An alignment joint in a prosthetic leg tilts on a dome and is locked by four screws that bear on this part. Heights are from the dome's centre, along the axis, in mm.

- Dome: bore 14, from 15 to 23, with a flat top at 23 and a 0.5 chamfer round the bore there, which clears the root of a spigot.
- Seat under the dome: keyway 12 wide, 3.3 deep below height 15, to stop turning.
- M8 × 25 bolt, its head bearing at height 5, pulls this part down.
- Four M8 set screws, 90° apart, tips at height 30.3, inclined 14° so that they draw the dome into its socket. Each pushes with 9.4 kN.
- Tip 17 across flats, as in usual receivers.
- Surrounding bore: 25 up to height 28, and 28 from 32 to 38. The joint tilts 7° toward each screw, about the dome's centre.
- Moment through the joint: 140 N m, at every step.
- 100 a year.

The screws bear on small flats and the neck beneath them bends at each step, so this is 42CrMo4: turned, milled, hardened to 36 HRC and nickel-plated.

The flats lean 14° to meet the screws squarely. That leaves the neck 12.3 mm across, with an M8 thread through it. If the whole 140 N m went through the neck, its 278 mm³ would bear about 500 MPa, plus some 90 from the screws' draw. Yield is near 1,000. Fatigue is the real question, so each flat runs out in a 0.8 mm radius and not a sharp corner; it still needs testing.

A full 17 mm square has corners 12 mm from the axis, which would strike the 28 mm bore at 7°. I turn them down to 9.75 mm, and they just clear. Diagonally, between two screws, the tilt ends a little short of 6°.

Below, a 13.9 mm spigot centres the part in the dome, and two flats on its end fit the keyway. The thread runs right through, so the bolt reaches past the neck.

CAD program (CadQuery, mm):

```python
"""Pyramid."""

import math
import cadquery as cq

LEAD_IN = 0.5
DOME_BASE_H = 15
DOME_TOP_H = 23
PYRAMID_ROOT_H, PYRAMID_WAIST_H, PYRAMID_TIP_H = 25.2, 30, 35.5
PYRAMID_AF, PYRAMID_D, PYRAMID_BASE_D, PYRAMID_SINK_D = 17, 19.5, 18.6, 12
NECK_BLEND = 0.8  # rounds the root of each flat, where the neck bends at every step
FLAT_ANGLE = 14
SPIGOT_D, SPIGOT_PLAY, SPIGOT_ROOT, KEY_AF, KEY_H = 14, 0.12, 0.4, 12, 3
BOLT_D = 8
SET_ANGLES = (0, 90, 180, 270)
FLAT_SLOPE = math.tan(math.radians(FLAT_ANGLE))
SPIGOT_H = DOME_BASE_H - KEY_H
SPIGOT_R = (SPIGOT_D - SPIGOT_PLAY) / 2


def flat_at(h):
    """How far a flat of the pyramid is from its axis."""
    return PYRAMID_AF / 2 - (PYRAMID_TIP_H - h) * FLAT_SLOPE


part = (
    cq.Workplane("XZ")
    .moveTo(BOLT_D / 2, SPIGOT_H)
    .lineTo(SPIGOT_R - LEAD_IN, SPIGOT_H)
    .lineTo(SPIGOT_R, SPIGOT_H + LEAD_IN)
    .lineTo(SPIGOT_R, DOME_TOP_H - SPIGOT_ROOT)
    .tangentArcPoint((SPIGOT_R + SPIGOT_ROOT, DOME_TOP_H), relative=False)
    .lineTo(PYRAMID_BASE_D / 2, DOME_TOP_H)
    .lineTo(PYRAMID_BASE_D / 2, PYRAMID_ROOT_H)
    .lineTo(PYRAMID_D / 2, PYRAMID_WAIST_H)
    .lineTo(PYRAMID_D / 2, PYRAMID_TIP_H - LEAD_IN)
    .lineTo(PYRAMID_D / 2 - LEAD_IN, PYRAMID_TIP_H)
    .lineTo(PYRAMID_SINK_D / 2, PYRAMID_TIP_H)
    .lineTo(BOLT_D / 2, PYRAMID_TIP_H - (PYRAMID_SINK_D - BOLT_D) / 2)
    .close()
    .revolve(360, (0, 0), (0, 1))
)

flat = (
    cq.Workplane("XZ")
    .polyline([
        (flat_at(PYRAMID_ROOT_H), PYRAMID_ROOT_H),
        (PYRAMID_D, PYRAMID_ROOT_H),
        (PYRAMID_D, PYRAMID_TIP_H),
        (flat_at(PYRAMID_TIP_H), PYRAMID_TIP_H),
    ])
    .close()
    .extrude(PYRAMID_D, both=True)
    .edges("<X")
    .fillet(NECK_BLEND)
)
for angle in SET_ANGLES:
    part = part.cut(flat.rotate((0, 0, 0), (0, 0, 1), angle))

key_sides = (
    cq.Workplane("XY", origin=(0, 0, SPIGOT_H))
    .pushPoints([(0, side * ((KEY_AF - SPIGOT_PLAY) / 2 + 2)) for side in (-1, 1)])
    .box(SPIGOT_D, 4, KEY_H + LEAD_IN, centered=(True, True, False))
)

result = part.cut(key_sides)
```
